A crew swaps sensors under a cargo drone by sliding a carrier in from the side until it clicks.

Datum: centre of the latched carrier; x is the sliding direction.

- Two grooves, 3.3 mm high, guide its edges. Their faces lie at y = ±55 and their floors at y = ±60.
- A 3 mm stop pin at y = −58 meets its leading end at x = −58.
- A sprung plunger, 5.95 mm across, lies at x = 0 with its tip at y = 56. It can be pushed back 6 mm.
- The carrier must latch by itself, and also when turned end for end.
- Payload: four M4 posts on a 100 mm square.
- Load: 152 N downward at peak lift.
- Grit and rain. Make 60 a year.

Everything the carrier does lies in its outline, so it is a flat plate: 3 mm 5052, laser cut and hard anodised for sliding. At 116 x 119.6 mm it has 0.2 mm of side play at each groove floor.

A notch 6.2 mm wide in each edge that runs in a groove takes the plunger. Its floor is at 55.7 mm, just short of the tip. The leading corner on the plunger's side is slanted from y = 55 to 59.8, so it starts inside the tip and pushes the plunger back on the way in. The opposite corner is cut alike, and half a turn gives the same plate.

Four 38 mm windows save weight and leave a cross and a border. Across a pair of windows 40 mm of width remains; 76 N at about 7 mm from post to groove gives some 9 MPa there. The posts screw into clinch nuts in 5.4 mm holes.

CAD program (CadQuery, mm):

```python
"""Payload slide. Takes a payload on four M4 posts on a 100 mm square. It latches either way round; the slanted corner pushes the plunger back as it goes in. The origin is in the middle of the underside, 1.5 mm below the carrier's centre."""

import cadquery as cq

SLIDE_L = 116
SLIDE_W = 119.6
SLIDE_T = 3
PAYLOAD_SQUARE = 100
CLINCH_D = 5.4
PLUNGER_TIP = 56
PLUNGER_BORE = 6

end, half, notch = SLIDE_L / 2, SLIDE_W / 2, PLUNGER_BORE / 2 + 0.1
edge = [(end, half), (notch, half), (notch, PLUNGER_TIP - 0.3), (-notch, PLUNGER_TIP - 0.3), (-notch, half), (10 - end, half), (-end, PLUNGER_TIP - 1)]

plate = (
    cq.Workplane("XY")
    .polyline([*edge, *[(-x, -y) for x, y in edge]])
    .close()
    .extrude(SLIDE_T)
    .edges("|Z")
    .edges(">(1,1,0) or <(1,1,0)")
    .fillet(1)
)

windows = (
    cq.Workplane("XY")
    .rarray(48, 48, 2, 2)
    .rect(38, 38)
    .extrude(SLIDE_T)
    .edges("|Z")
    .fillet(8)
)

result = (
    plate.cut(windows)
    .faces(">Z")
    .workplane(origin=(0, 0, SLIDE_T))
    .rarray(PAYLOAD_SQUARE, PAYLOAD_SQUARE, 2, 2)
    .hole(CLINCH_D)
)
```
